Four small cameras look out from the top of a drone's sensor tower, one toward each diagonal. This part roofs the tower and holds them.

- The tower ends in a round shoulder, 110 mm across, with a spigot 104.8 mm across and 3 mm high. Datum: the shoulder's face and the tower's axis.
- Each camera has a barrel 10.9 mm across and 14 mm long behind a 14 mm flange. Their axes are level, about 15 mm above the shoulder, at 45° to straight ahead.
- The cameras' leads join in the middle, under the roof.
- Nothing may rise more than 30 mm above the shoulder.
- Full sun, rain and spray; no water may reach the leads.
- It isn't opened in service.
- One per aircraft, 20,000 a year.

Since it never has to open, the cap is bonded on: no screws and no gasket to leak. It is a plain round lid, 110 mm across and 30 mm high, with a 2.5 mm wall. Its inside clears the spigot by 0.1 mm a side, enough for a film of adhesive and close enough to centre it.

ASA keeps its colour and toughness in the sun. The side wall leans inward a few degrees, so the part leaves the mould easily, and a bevel leads up to the roof.

The four 11 mm camera holes point sideways. Moulding them would take four slides; at this volume I drill them in a jig afterwards and keep a simple two-part mould. The barrels reach 14 mm inward, which leaves about 80 mm between opposite cameras for the leads.

The holes alone don't keep water out: the barrels have 0.05 mm of play a side, and a camera's flat flange stands up to 0.9 mm off this round, leaning wall. So each camera is bedded in a full ring of silicone sealant under its flange, enough to show all round when the camera is pressed home. It fills both gaps and holds the camera in place. I choose a neutral-cure grade, because the common kind gives off acetic acid, which would corrode the leads.

The part in build123d (millimetres):

```python
"""Camera cap."""

import math
from collections import namedtuple
from functools import cache
from build123d import *

ADD = Mode.ADD
CUT = Mode.SUBTRACT
UP = (0, 0, 1)
DOWN = (0, 0, -1)
Bore = namedtuple("Bore", "at along d depth tap thread ream", defaults=(0, 0, False))  # a hole that is drilled, tapped or reamed


def sin(a):
    return math.sin(math.radians(a))


def cos(a):
    return math.cos(math.radians(a))


def tan(a):
    return math.tan(math.radians(a))


def ring_of(r, n, start=0):
    return [(r * cos(start + 360 * k / n), r * sin(start + 360 * k / n)) for k in range(n)]


SKIN = 2.5
TOWER_TOP_D = 108
TOWER_CAP = 945
HEIGHT = 975


def outline(points):
    """A face from corners (u, v), or (u, v, radius) where the corner is rounded."""
    if sum(a[0] * b[1] - a[1] * b[0] for a, b in zip(points, [*points[1:], points[0]])) < 0:
        points = points[::-1]
    edges, ends = [], []
    for before, here, after in zip([points[-1], *points[:-1]], points, [*points[1:], points[0]]):
        p, r = Vector(*here[:2]), here[2] if len(here) > 2 else 0
        a, b = (Vector(*before[:2]) - p).normalized(), (Vector(*after[:2]) - p).normalized()
        half = a.get_angle(b) / 2
        ends.append((p + a * (r / tan(half)), p + b * (r / tan(half))))
        edges.append(r and Edge.make_three_point_arc(ends[-1][0], p + (a + b).normalized() * (r / sin(half) - r), ends[-1][1]))
    lines = [Edge.make_line(a[1], b[0]) for a, b in zip(ends, [*ends[1:], ends[0]]) if (a[1] - b[0]).length > 1e-6]
    face = Face(Wire([e for e in edges if e] + lines))
    return face if face.normal_at().Z > 0 else -face


def lathe(profile, mode=ADD, at=(0, 0, 0), along=UP):
    """Revolves a profile of (radius, height) corners about an axis."""
    plane = Plane(at, x_dir=DOWN if Vector(along).Z == 0 else None, z_dir=along)
    return revolve(plane * (Plane.XZ * outline(profile)), Axis(at, along), mode=mode, clean=False)


def drill(bores):
    """Cuts holes; threads are plain at the major diameter, and a blind hole ends in the drill's point."""
    tools = []
    for b in bores:
        r, major = b.d / 2, (b.tap or b.d) / 2
        step = [(major, b.thread), (r, b.thread)] if 0 < b.thread < b.depth else []
        profile = [(0, -0.5), (major, -0.5), *step, (r if step else major, b.depth), (0, b.depth + 0.6 * r)]
        tools.append(Solid.revolve(Plane(b.at, z_dir=b.along) * (Plane.XZ * outline(profile)), 360, Axis(b.at, b.along)))
    add(tools, mode=CUT)


def camera_holes():
    """Each camera is bedded in a full ring of silicone under its flange, which keeps water out."""
    return [Bore((x, y, 15), (-x / 55, -y / 55, 0), 11, 6) for x, y in ring_of(55, 4, 45)]


@cache
def make_camera_cap(raw=False):
    r, h = TOWER_TOP_D / 2 + 1, HEIGHT - TOWER_CAP
    with BuildPart() as part:
        lathe([(r - SKIN, 0), (r, 0), (r - 0.03, 2.5), (r - 1.2, h - 4), (r - 5, h), (0, h), (0, h - SKIN), (r - 6, h - SKIN), (r - 3.6, h - 5)])
        if not raw:
            drill(camera_holes())
    return part.part


result = make_camera_cap()
```
